Keep spilt blood and urine out of a centrifuge's motor, yet let its cooling air through: that is this part's job. Datum: the motor's top face, on its axis.

The motor is 62 mm across. Its bearing boss is 21.6 mm across and 4 mm high, and three M3 threads, 6 mm deep, lie at radius 22. The bowl's opening surrounds the motor with a collar 79 mm across outside, whose top is 7 mm below the datum; the bowl's floor is 15 mm below. Air rises between motor and collar and must get into the bowl. The motor sways on rubber buffers, the bowl does not.

A hollow rotor spins above. The room under it is a cone, 65 mm in radius at the datum and 20 mm at 35 mm up. A 20 mm drive cone on the shaft starts 7 mm up.

Up to 120 ml may spill; staff wipe with 70% ethanol. The part bears only its own weight. Moulds open straight. 2,000 a year.

The air's way out is also the spill's way in, so the cover works as an umbrella over the bowl's collar. Its skirt ends 9 mm below the motor's face, 2 mm lower than the collar's top, and at 45 mm radius inside. Drops fall into the bowl, outside the collar. Air turns over the collar and leaves through the 6 mm between skirt and bowl floor. Skirt and collar stay more than 4 mm apart, which leaves room for the motor's sway.

Round the bearing boss a small collar rises to 5.5 mm, 1.5 mm above the boss, so liquid lying on the cover cannot run into the bearing. It ends 1.5 mm below the drive cone. The cover is lowered over that cone, which is 20 mm across, so this collar has to be wider, 22 mm inside. Alone it would let a drop that runs down the cone fall 1 mm inside it, onto the bearing boss. So a rubber ring goes with the cover, 18 mm in bore, 32 mm across and 3 mm thick, punched from EPDM sheet of 60 Shore A, which stands ethanol. Once the cover is screwed down, the ring is pushed onto the cone until it is flush with the cone's lower end, 1.5 mm above the collar. It reaches at least 3 mm beyond the collar and sheds the drops onto the cover. The cone stretches its bore by 11%, and spinning at 6,800 rpm would widen it by only about 4%, so it stays tight. To take the cover off, pull the ring off first.

It is injection moulded in flame-retardant polypropylene, which stands ethanol, with walls of about 2 mm. The skirt flares and the collar tapers, so the mould opens straight without a side core. M3 x 6 screws keep 4 mm of thread in the motor.

The part in CadQuery (millimetres):

```python
"""Motor cover."""

import cadquery as cq

COVER_SCREW_R = 22
COVER = 2
COLLAR_R = 37

points = [(11, 0), (COLLAR_R + 4, 0), (COLLAR_R + 8, -9), (COLLAR_R + 10.2, -9), (COLLAR_R + 5.3, COVER),
          (13, COVER), (12.6, COVER + 3.5), (11.1, COVER + 3.5)]  # the small collar keeps liquid lying on the cover from the motor's bearing; a rubber ring on the drive cone sheds drops outside it

outline = (
    cq.Sketch()
    .polygon(points + points[:1])
    .vertices(cq.selectors.NearestToPointSelector((*points[1], 0))
              + cq.selectors.NearestToPointSelector((*points[4], 0)))
    .fillet(3)
    .reset()
)

cover = (
    cq.Workplane("XZ")
    .placeSketch(outline)
    .revolve(360, (0, 0, 0), (0, 1, 0))
    .copyWorkplane(cq.Workplane("XY", origin=(0, 0, COVER)))
    .polarArray(COVER_SCREW_R, 0, 360, 3)
    .hole(2 * 1.7)
)

result = cover
```
